This plate is the deck of a 4-inch camera quadcopter. The battery is strapped on it, and it closes the bay below. Coordinates are x from the centreline and y rearward from midway between the motor lines, in mm.

Requirements:
- Rests on posts with M2 threads at (±12.75, −71), (±11.5, −41.5), (±11, 0.5) and (±10, 43).
- Carries a 200 g pack, 38 wide, from y −40 to 31; a hard landing makes that 20 N. A 3 mm rubber pad between them keeps the pack off the screw heads at (±11, 0.5), which stand 1.3 high.
- A 13 wide strap runs round pack and deck at y = −20 and must not wander far.
- A camera lens 18.5 across swings up through the deck's level, ahead of y = −65.6. Only its round top gets there, at most 12.4 wide.
- At the tail two power leads rise at x = ±2.5. A plug holder hooks under a deck edge at y = 31 with a tongue 8 wide.
- A button below, at (3.4, −27.9), is reached with a pin from above.
- 300 a year; every gram costs flight time.

Eight posts carry the deck, so it can be thin: 1.5 mm 7075-T6 sheet, routed and anodised. The main span under the pack is 42 mm. If it took the whole 20 N evenly, the moment would be 20 × 42 / 8 = 105 N mm. The two 5 mm strips beside the middle window then see about 28 MPa.

The outline follows the neighbours:
- A nose notch 19.6 mm wide, back to y = −68, narrows to 14 mm at y = −65. It clears the top of the lens by 3.6 mm a side and 0.6 mm behind.
- A waist 24 mm wide, between y = −34 and −5, keeps the strap between two shoulders.
- A tail notch 11 mm wide runs in to y = 31. It passes the leads and gives the plug holder its edge.

Three windows save mass. The middle one, 14 × 32 mm, also lets the pin through to the button. The eight holes are 2.2 mm.

The model, in CadQuery:

```python
"""Top plate."""

import cadquery as cq

M2_CLEAR = 2.2
PLATE_T = 1.5
NOSE_POST, TAIL_POST = (12.75, -71.0), (10.0, 43.0)
FRONT_POST, REAR_POST = (11.5, -41.5), (11.0, 0.5)
STACK_Y = -21.5
NOSE_Y, NOSE_HALF, TAIL_Y, WAIST_HALF = -74.2, 15.8, 46.2, 12.0
LENS_NOTCH_HALF, LENS_NOTCH_Y, LEAD_NOTCH_HALF, LEAD_NOTCH_Y = 9.8, -65.0, 5.5, 31.0
TOP_HALF = [(7, LENS_NOTCH_Y, 3), (LENS_NOTCH_HALF, -68, 3), (LENS_NOTCH_HALF, NOSE_Y, 2.5), (NOSE_HALF, NOSE_Y, 3), (NOSE_HALF, -39.5, 4), (WAIST_HALF, -34, 4), (WAIST_HALF, -5, 4),
            (16.8, 2, 4), (16.8, 35, 3), (13.2, 39, 3), (13.2, TAIL_Y, 3), (LEAD_NOTCH_HALF, TAIL_Y, 2), (LEAD_NOTCH_HALF, LEAD_NOTCH_Y, 2)]
NOSE_WINDOW = (0, -50.5, 15, 9, 2)  # windows are (x, y, width, length, radius)
TOP_WINDOWS = [NOSE_WINDOW, (0, STACK_Y + 2.5, 14, 32, 4), (0, 15, 22, 22, 4)]  # the two under the pack


def pairs(*points):
    """Each point of the left side, and its twin on the right."""
    return [(side * x, y) for x, y in points for side in (1, -1)]


def both_sides(half):
    return half + [(-x, y, r) for x, y, r in reversed(half)]


def outline(corners):
    """A plate from corners (x, y, radius)."""
    plate = cq.Workplane("XY").polyline([c[:2] for c in corners]).close().extrude(PLATE_T)
    for x, y, radius in corners:
        plate = plate.edges(cq.selectors.NearestToPointSelector((x, y, PLATE_T / 2))).fillet(radius)
    return plate


BAY_POSTS = pairs(FRONT_POST, REAR_POST, TAIL_POST)
holes = {M2_CLEAR: BAY_POSTS + pairs(NOSE_POST)}

part = outline(both_sides(TOP_HALF))
for x, y, width, length, radius in TOP_WINDOWS:
    window = (
        cq.Workplane("XY", origin=(x, y, 0))
        .rect(width, length)
        .extrude(PLATE_T)
        .edges("|Z")
        .fillet(radius)
    )
    part = part.cut(window)
for d, points in holes.items():
    part = part.faces(">Z").workplane(origin=(0, 0, PLATE_T)).pushPoints(points).hole(d)

result = part
```
